Ten cables pass a robot's shoulder joint beside its motor, through a fixed steel ring that the arm turns in by 220°. Design the part that turns with the arm and keeps them off that ring.

Distances run along the joint's axis from the drive's rear face.
- Ring: bore 112 mm, from 60 to 101 mm.
- Motor: 80 mm square with 10 mm corners, 129 mm long from the face. It must slide out past this part.
- Fixing: two M4 threads in the face, 47 mm to each side of the axis, level with it. Screw heads of 8.5 mm stand 15° above and below them on a 102 mm circle.
- Cables: side by side in a row 43 mm wide, the thickest 6 mm, their middles 44.5 mm below the axis; to be tied down at 105 mm.
- A removable bridge for the motor's leads needs two M3 fixings, 46 mm to each side and 11.5 mm below the axis, at 109 mm. It comes off with every motor change.

Make 300 a year.

The room is a thin ring between a square motor and a round bore. A sleeve of 110 mm with a 2 mm wall runs 1 mm clear of the steel, and its 106 mm bore passes the motor's corners, which measure 104.9 mm across. It stretches from 53 to 102 mm, past both ends of the ring, with rounded edges.

Two legs carry it back to the drive's face. They are 16 mm high, to fit between the screw heads, and start 40.6 mm from the axis, 0.6 clear of the motor. Their M4 screws sit at the bottom of long 9 mm wells and clamp a foot 8 mm thick.

A shelf 44 mm wide lies under the row of cables, and a lip at its end keeps the tie from slipping off. Beside the legs, posts have holes for heat-set M3 inserts, as the bridge comes off often.

Sleeve, deep wells and shelf in one piece would need a complicated mould. At 300 a year it is printed in PA12, with the sleeve upright.

CAD program (OpenSCAD, mm):

```openscad
/*
J2 cable guide. It is screwed to the J2 drive and turns with it, so that no cable meets the bore of the stub, which is the fixed steel ring.

The joint's axis is y, and z is up. The drive's rear face lies at y = -3, so each y is 3 less than the distance from that face.
*/

$fn = 96;

// the sleeve that turns with the arm in the J2 stub; the J2 motor passes through it
GUIDE_D = 110;
GUIDE_WALL = 2;
GUIDE_Y = [50, 99];
GUIDE_SCREW_R = 47;
// its feet stand between the adapter's screws
GUIDE_LEG = [[40.6, 8], [54, 8], [54, -8], [40.6, -8]];
GUIDE_LEG_Y = 106;
// beside each leg, under the lead bridge; where posts and shelf begin
GUIDE_POST = [[40.6, -8], [54, -8], [51.5, -16], [40.6, -16]];
GUIDE_ROOT_Y = 87;
// width, bottom, top, end
GUIDE_SHELF = [44, -50.5, -47.5, 107];
BRIDGE_SCREW_XZ = [46, -11.5];
BRIDGE_INSERT = [4, 6];  // heat-set, in the guide's posts: the bridge comes off whenever the motor does
BAND_W = 4.8;
BAND_T = 1.2;
HARNESS_TIE_Y = 102;
J2_MOTOR_Y = -3;
GUIDE_SCREW_GRIP = 8;
GUIDE_SCREW_HOLE = 4.5;
GUIDE_SCREW_HEAD = 9;
eps = 0.1;

// A rectangle between these bounds, with corners of radius r.
module patch(u0, u1, v0, v1, r = 0) {
    offset(r) offset(delta = -r)
        translate([u0, v0]) square([u1 - u0, v1 - v0]);
}

// Extrudes an outline in x and z from y0 to y1.
module along_y(y0, y1) {
    translate([0, y1, 0]) rotate([90, 0, 0])
        linear_extrude(y1 - y0) children();
}

module sleeve() {
    rotate([-90, 0, 0])
        rotate_extrude($fn = 240)
            patch(GUIDE_D / 2 - GUIDE_WALL, GUIDE_D / 2, GUIDE_Y[0], GUIDE_Y[1],
                  0.4 * GUIDE_WALL, $fn = 32);
}

module shelf() {
    width = GUIDE_SHELF[0];
    bottom = GUIDE_SHELF[1];
    top = GUIDE_SHELF[2];
    end = GUIDE_SHELF[3];
    along_y(GUIDE_ROOT_Y, end)
        patch(-width / 2, width / 2, bottom, top, 1);
    along_y(HARNESS_TIE_Y + BAND_W / 2 + 0.2, end)  // a lip keeps the tie on
        patch(-width / 4, width / 4, bottom - 2 * BAND_T, top - 1);
}

module leg(way) {
    along_y(J2_MOTOR_Y, GUIDE_LEG_Y)
        polygon([for (p = GUIDE_LEG) [way * p[0], p[1]]]);
    along_y(GUIDE_ROOT_Y, GUIDE_LEG_Y)
        polygon([for (p = GUIDE_POST) [way * p[0], p[1]]]);
}

module screw_holes(way) {
    seat = J2_MOTOR_Y + GUIDE_SCREW_GRIP;
    along_y(J2_MOTOR_Y - eps, seat + eps)
        translate([way * GUIDE_SCREW_R, 0]) circle(d = GUIDE_SCREW_HOLE);
    along_y(seat, GUIDE_LEG_Y + eps)
        translate([way * GUIDE_SCREW_R, 0]) circle(d = GUIDE_SCREW_HEAD);
    along_y(GUIDE_LEG_Y - BRIDGE_INSERT[1] - 2, GUIDE_LEG_Y + eps)
        translate([way * BRIDGE_SCREW_XZ[0], BRIDGE_SCREW_XZ[1]]) circle(d = BRIDGE_INSERT[0]);
}

difference() {
    union() {
        sleeve();
        shelf();
        for (way = [1, -1]) leg(way);
    }
    for (way = [1, -1]) screw_holes(way);
}
```
